- Ends a robot's shin tube and carries the bracket of the ankle servo.
- Tube: 22 mm outside, reamed to 19.5 mm. Measured from its end: an M3 screw through one wall at 5 mm; a 3 mm spring pin through both walls at 9.5 mm, square to the screw; a 10 mm lead hole at 22 mm, with a grommet 14 mm across.
- Bracket: 2 mm sheet, four M2.5 x 6 screws on a 24 mm circle, from below.
- Loads: 4.1 N m bending from the ankle; 6.5 N m twist when the hip's yaw and roll servos stall with the leg stretched forward.
- The joint must not rattle, and must come apart for repair.
- 20 a year.

All its faces are round about one axis, so I turn it from 6061 bar and drill the cross holes in a jig.

The spigot is 19.47 mm in diameter, 0.03 mm under the tube's bore: it slides in by hand and hardly tilts. It is 13 mm long. The grommet's edge begins 15 mm from the tube's end, so the spigot stays 2 mm clear of it. Bending of 4.1 N m becomes about 4.1 / 0.013 = 315 N at the spigot's ends.

The spring pin takes the twist: 6.5 N m across 19.47 mm is 334 N a side. The M3 screw pulls the tube against the spigot and takes up the play.

The flange is 30 mm wide, for the 24 mm screw circle, and 4.5 mm thick. The bracket's screws reach 4 mm into it, so they end before the tube's rim.

CAD program (CadQuery, mm):

```python
"""Ankle socket."""

import math
import cadquery as cq


def circle(d, count=4, start=45):
    """Points on a bolt circle."""
    return [(d / 2 * math.cos(math.radians(start + 360 * k / count)), d / 2 * math.sin(math.radians(start + 360 * k / count))) for k in range(count)]


PITCH = {2: 0.4, 2.5: 0.45, 3: 0.5, 4: 0.7, 5: 0.8}  # ISO metric coarse
ANKLE_SCREWS = circle(24)
LEG_TUBE = 22
TUBE_HOLE_AT = 5
TUBE_PIN_AT = 9.5
REAMED_WALL, SPIGOT_PLAY, SPIGOT_L, SPIGOT_THREAD = 1.25, 0.03, 13, 10  # a tube is reamed for its spigot
TUBE_PIN_D = 3
ANKLE_SOCKET_D = 30
SOCKET_T = 4.5


def turned(*profile):
    """A solid of revolution about z through the points (diameter, z)."""
    return cq.Workplane("XZ").polyline([(d / 2, z) for d, z in profile]).close().revolve(360, (0, 0, 0), (0, 1, 0))


def spigot_d(tube_d):
    return tube_d - 2 * REAMED_WALL - SPIGOT_PLAY


def spigot(tube_d, flange_d, flange_t):
    """A flange on z = 0 with a spigot for a tube. A cross pin takes the torque, and a screw draws the tube against the spigot."""
    d, top = spigot_d(tube_d), flange_t + SPIGOT_L
    piece = turned((0, 0), (flange_d, 0), (flange_d, flange_t), (d, flange_t), (d, top - 0.5), (d - 1, top), (0, top))
    screw = cq.Workplane("YZ", origin=(0, 0, flange_t + TUBE_HOLE_AT))
    pin = cq.Workplane("XZ", origin=(0, 0, flange_t + TUBE_PIN_AT))
    return (
        piece
        .cut(screw.workplane(offset=d / 2).circle(3 / 2).extrude(-SPIGOT_THREAD))
        .cut(screw.circle((3 - PITCH[3]) / 2).extrude(d, both=True))
        .cut(pin.circle(TUBE_PIN_D / 2).extrude(d, both=True))
    )


socket = spigot(LEG_TUBE, ANKLE_SOCKET_D, SOCKET_T).cut(
    cq.Workplane("XY").pushPoints(ANKLE_SCREWS).circle(2.5 / 2).extrude(SOCKET_T)
)

result = socket
```
